The user of a hand-pumped crimping tool closes its lever with up to 430 N, many times for each crimp, often with wet or oily hands, and needs a comfortable hold on the lever's bare end. That end is a steel channel, 3 mm thick, 20 mm wide over its cheeks and 23 mm deep from back to free edges, with 6 mm outside bends; it enters the grip by 102 mm, and the free edges have three notches 1 mm deep, 55, 70 and 85 mm from where it enters. The grip must stay on when the lever is snatched open with 150 N; 4,000 a year are needed.

A soft sleeve that is stretched over the channel needs no fastener. I mould it in TPE, which grips when wet and springs into the notches.

The hole is 22 mm high for the 23 mm deep channel, so it is tight on the back and on the notched edges. Beside the cheeks it is cored to a 24 mm circle. If it followed the flat cheeks, the wall there would be much thicker than at the corners and would sink as it cooled. In the valleys the wall runs from about 1.6 mm at the corners to 3.2 mm.

Outside, the grip is 105 mm long, enough for a gloved hand, and 32.5 mm across its seven beads. A rim at each end stands 1.75 mm higher and stops the hand from sliding off. The end is closed, 3 mm thick, and covers the channel's sharp edges.

The model, in FreeCAD:

```python
"""Lever grip."""

import FreeCAD as App
import Part
from FreeCAD import Vector

LEVER_T = 3
LEVER_W = 20
LEVER_R = 3
TANG_AXIS = 13
TANG_DEPTH = 23
GRIP_L = 105
LEVER_GRIP_D = 32.5
BEADS = 7
BEAD_H = 1.1
RIM_W = 6
RIM_H = 1.75
GRIP_TIGHT = 0.5
GRIP_END = 3
GRIP_CORE_D = 24


def grip_outside(d):
    """Beads between two rims; the closed end is at z = 0."""
    pitch, valley = (GRIP_L - 2 * RIM_W) / BEADS, d / 2 - BEAD_H
    rim = d / 2 + RIM_H

    def bulge(z0, z1, radius):
        return Part.Arc(
            Vector(valley, 0, z0), Vector(radius, 0, (z0 + z1) / 2), Vector(valley, 0, z1)
        ).toShape()

    profile = [
        Part.makeLine(Vector(0, 0, 0), Vector(valley, 0, 0)),
        bulge(0, RIM_W, rim),
    ]
    for z in (RIM_W + k * pitch for k in range(BEADS)):
        profile.append(bulge(z, z + pitch, d / 2))
    profile += [
        bulge(GRIP_L - RIM_W, GRIP_L, rim),
        Part.makeLine(Vector(valley, 0, GRIP_L), Vector(0, 0, GRIP_L)),
        Part.makeLine(Vector(0, 0, GRIP_L), Vector(0, 0, 0)),
    ]
    return Part.Face(Part.Wire(profile)).revolve(Vector(0, 0, 0), Vector(0, 0, 1), 360)


def upright_edges(shape, y):
    """Edges along z that lie at the given y."""
    return [
        e for e in shape.Edges
        if e.BoundBox.ZLength > GRIP_L / 2 and abs(e.CenterOfMass.y - y) < 1e-4
    ]


def tang_hole():
    """Tight on the lever's back and free edges, and cored round beside them for an even wall."""
    half, back, r = LEVER_W / 2 - GRIP_TIGHT, GRIP_TIGHT - TANG_AXIS, LEVER_R + LEVER_T - GRIP_TIGHT
    edge = TANG_DEPTH - TANG_AXIS - GRIP_TIGHT
    core = Part.makeCylinder(GRIP_CORE_D / 2, GRIP_L, Vector(0, 0, GRIP_END))
    tang = Part.makeBox(2 * half, edge - back, GRIP_L, Vector(-half, back, GRIP_END))
    tang = tang.makeFillet(r, upright_edges(tang, back))
    tang = tang.makeFillet(0.5, upright_edges(tang, edge))
    return tang.fuse(core).removeSplitter()


result = grip_outside(LEVER_GRIP_D).cut(tang_hole()).removeSplitter()
Part.show(result)
```
